Two of these caps close the front corners of a small quadcopter's lid and clamp the lid down, 200,000 pieces a year. Take the corner's pivot axis as datum, with heights from the floor: the lid's post is 7 mm across with a bore of at least 4.3 mm and ends at 24.9 mm, and inside it a hollow pin ends at 20.4 mm. A 1.2 x 4.5 mm tapping screw comes up through that pin, its head seated at 19.4 mm. The lid is cut out to the cap's outline down to its lower edge at 22.1 mm. Nothing may rise above 30 mm, and the corner takes the first knock in a crash.

The screw comes from below, so the cap itself carries the thread. It is an ABS moulding with a 1 mm wall, parted at its lower edge. Its side walls, up to about 3 mm high, lean inward by 1° toward the roof, inside and out, which is about 0.05 mm; upright walls would scrape along the steel as the cap leaves the mould.

A boss 2.8 mm across hangs from the roof, passes down the post's bore and ends at 20.6 mm, 0.2 mm clear of the pin. Its 0.95 mm pilot gives the screw 3 mm of thread, point included, with about 0.9 mm of wall round it. The underside of the roof lies at 24.9 mm, on the end of the post, so that tightening the screw pulls the lid onto the base. Without the gap under the boss, it would meet the pin just as the roof meets the post, and a boss moulded slightly long would take the screw's pull and leave the lid loose.

The outline is a rounded shield about 20 mm long and 20 mm wide. It spreads over the lid's corner and comes to a blunt tip outside the post. A raised ring with a shallow dish tops it at 26.5 mm, well under the limit.

The part in FreeCAD (millimetres):

```python
"""Front cap."""

import math
import FreeCAD as App
import Part
from FreeCAD import Vector

WALL = 1
DRAFT = 1
PILOT = 0.95
Z_LID = 22.1  # lower edge of the lid
Z_TOP = 26.5
RING_R, RING_TOP_R, RING_Z = 5.6, 5.1, 25.6  # raised ring on top of the cap
FRONT_RING = (3.7, 3.4)
RING_FLOOR = 25.9
POST_TOP = RING_FLOOR - WALL
BOSS_D = 2.8  # for the body screws
BOSS_GAP = 0.2  # between boss and fold pin, so that the screw pulls the roof onto the post
CAP = [(7.3, 0), (6.2, 4), (3.1, 6.9), (-1.6, 9), (-6.9, 10), (-12.9, 0)]  # tip, shoulder (not used), flank, side, corner and heel
CAP_CROWN = [(23.1, -9.5, 17.6, 13.2), (24.7, -5.2, 12, 10.2), (RING_FLOOR, 0, 5.2, 5.2)]  # height, centre and half axes
PIN_TOP = 20.4
PIN_DRAFT = 0.6


def turned(points):
    """A solid of revolution about z from a profile of (radius, height) points; (radius, height, r) is a rounded corner."""
    stops = []
    for before, point, after in zip([points[-1], *points], points, [*points[1:], points[0]]):
        corner = Vector(point[0], 0, point[1])
        if len(point) == 2:
            stops.append([corner])
            continue
        back, on = ((Vector(p[0], 0, p[1]) - corner).normalize() for p in (before, after))
        half = back.getAngle(on) / 2
        middle = corner + (back + on).normalize() * (point[2] * (1 / math.sin(half) - 1))
        start, end = (corner + way * (point[2] / math.tan(half)) for way in (back, on))
        stops.append([start, middle, end])
    edges = []
    for stop, following in zip(stops, [*stops[1:], stops[0]]):
        if len(stop) == 3:
            edges.append(Part.Arc(*stop).toShape())
        edges.append(Part.LineSegment(stop[-1], following[0]).toShape())
    return Part.Face(Part.Wire(edges)).revolve(Vector(0, 0, 0), Vector(0, 0, 1), 360)


def lean(height, draft=DRAFT):
    return height * math.tan(math.radians(draft))


def lobe_ring(dish):
    """The raised ring on top of the cap; dish: the radii of its hollow at top and floor."""
    under = RING_FLOOR - 1.5
    return turned([(0, under), (RING_R, under), (RING_R, RING_Z + 0.2), (RING_TOP_R, Z_TOP, 0.3), (dish[0], Z_TOP, 0.3), (dish[1], RING_FLOOR), (0, RING_FLOOR)])


def screw_boss():
    """Hangs in a post to just above the fold pin, and takes the body screw."""
    low, top, r, pilot = PIN_TOP + BOSS_GAP, POST_TOP + 0.3, BOSS_D / 2, PILOT / 2
    return turned([(pilot + 0.15, low), (r, low), (r + lean(top - low, PIN_DRAFT), top), (0, top), (0, POST_TOP), (pilot, POST_TOP), (pilot, low + 0.3)])


def cap_plan(grow, z):
    tip, shoulder, flank, side, end, heel = (Vector(x, y, z) for x, y in CAP)
    flank_2, side_2, end_2 = (Vector(p.x, -p.y, z) for p in (flank, side, end))
    arcs = [(flank, side, end), (end, heel, end_2), (end_2, side_2, flank_2), (flank_2, tip, flank)]
    wire = Part.Wire([Part.Arc(*arc).toShape() for arc in arcs])
    if grow:
        wire = wire.makeOffset2D(grow, 2).Wires[0]  # 2: sharp corners
    plan = Part.Face(wire)
    if plan.normalAt(0, 0).z < 0:
        plan.reverse()
    return plan.OuterWire


def crown_ellipse(x, z, along, across):
    centre = Vector(x, 0, z)
    if along >= across:
        major, minor = Vector(along, 0, 0), Vector(0, across, 0)
    else:
        major, minor = Vector(0, across, 0), Vector(-along, 0, 0)
    return Part.Wire([Part.Ellipse(centre + major, centre + minor, centre).toShape()])


def cap_body(inset):
    sections = [crown_ellipse(x, z - inset, along - 0.45 * inset, across - 0.3 * inset) for z, x, along, across in CAP_CROWN]
    crown = Part.makeLoft(sections, True, False, False, 8)
    base = min(crown.Faces, key=lambda f: f.CenterOfMass.z)
    body = crown.fuse(base.extrude(Vector(0, 0, -4))).removeSplitter()
    sides = Part.makeLoft([cap_plan(-inset - lean(up), Z_LID - inset + up) for up in (0, 8)], True, True)  # the side walls lean inward by the draft
    return body.common(sides).removeSplitter()


def make_front_cap():
    cap = cap_body(0).fuse(lobe_ring(FRONT_RING)).removeSplitter()
    cap = cap.cut(cap_body(WALL)).removeSplitter()
    return cap.fuse(screw_boss()).removeSplitter()


result = make_front_cap()
Part.show(result)
```
